- Holds the cable clamp inside the base of an industrial robot, so that the waist's turning doesn't pull on the plugs behind it.
- Datum: the waist axis where it meets the underside of the base's deck. x points forward, y sideways, z down; mm.
- Deck: two M6 threads at x −66, y ±24.
- A screw head, 16 across, hangs from the deck at x −62.5, y 0. Two more are at x −48, y ±40. All must stay reachable.
- Clamp: a split rubber insert for a round 48 hole. Its axis runs along x, through y 80, z 120, and its collar bears on a face at x −82.
- Load: only the light pull and twist of twelve cables and an air tube.
- Dry, closed space. It is fitted from below.
- 400 a year.

The clamp's hole stands square to the deck, so one bend joins the two faces. Laser-cut sheet with a single bend needs no tool of its own. I choose 3 mm DC01, which bends easily at an inside radius of 3 mm, and zinc plate it.

The foot is 64 mm wide and takes both M6 screws in 6.6 mm holes. A notch 20 mm wide goes round the 16 mm screw head between them and leaves 2 mm on either side. The foot ends at x −58, short of the other two heads.

The clamp sits 80 mm to one side, so the leg runs down at a slant. It keeps the foot's full width at the bend and leaves at least 8 mm of sheet round the 48 mm hole. Its corners are rounded by 10 and 20 mm, as cables lie close by.

The part in CadQuery (millimetres):

```python
"""Harness bracket."""

import math
import cadquery as cq

CLEARANCE = 6.6      # for M6

BRACKET_T = 3
BRACKET_BEND = 3
BRACKET_X, BRACKET_W, CLAMP_D, CLAMP_SPOT = -82, 64, 48, (80, 120)
BRACKET_SCREWS = [(-66, -24), (-66, 24)]

bend = BRACKET_T + BRACKET_BEND
w = BRACKET_W / 2


def bracket_foot():
    """From the bend inward, notched round the screw head between its two holes."""
    half = [(BRACKET_X + bend, w), (-58, w), (-58, 10), (-72, 10)]
    return (
        cq.Workplane("XY")
        .polyline(half + [(x, -y) for x, y in half[::-1]]).close()
        .extrude(BRACKET_T)
        .edges("|Z").filter(lambda e: -73 < e.Center().x < -71).fillet(6)
        .edges("|Z").filter(lambda e: e.Center().x > -59 and abs(e.Center().y) < 11).fillet(2)
        .edges("|Z").filter(lambda e: e.Center().x > -59 and abs(e.Center().y) > w - 1).fillet(4)
    )


def bracket_leg():
    """From the bend downward, round the clamp's hole."""
    y, z = CLAMP_SPOT
    plate = (
        cq.Workplane("YZ", origin=(BRACKET_X, 0, 0))
        .polyline([(-w, bend), (w, bend), (w, 18), (y + w, z - 22), (y + w, z + w), (y - 22, z + w), (-w, 60)]).close()
        .extrude(BRACKET_T)
        .edges("|X").filter(lambda e: e.Center().z > 50).fillet(20)
        .edges("|X").filter(lambda e: 17 < e.Center().z < 19).fillet(10)
    )
    clamp = cq.Workplane("YZ", origin=(BRACKET_X, 0, 0)).center(y, z).circle(CLAMP_D / 2).extrude(BRACKET_T)
    return plate.cut(clamp)


def bracket_bend():
    """The quarter turn between the foot and the leg."""
    x, c = BRACKET_X + bend, math.sqrt(0.5)
    return (
        cq.Workplane("XZ")
        .moveTo(BRACKET_X, bend)
        .threePointArc((x - bend * c, bend - bend * c), (x, 0))
        .lineTo(x, BRACKET_T)
        .threePointArc((x - BRACKET_BEND * c, bend - BRACKET_BEND * c), (BRACKET_X + BRACKET_T, bend))
        .close()
        .extrude(w, both=True)
    )


screw_holes = cq.Workplane("XY").pushPoints(BRACKET_SCREWS).circle(CLEARANCE / 2).extrude(BRACKET_T)

result = bracket_bend().union(bracket_foot()).union(bracket_leg()).cut(screw_holes)
```
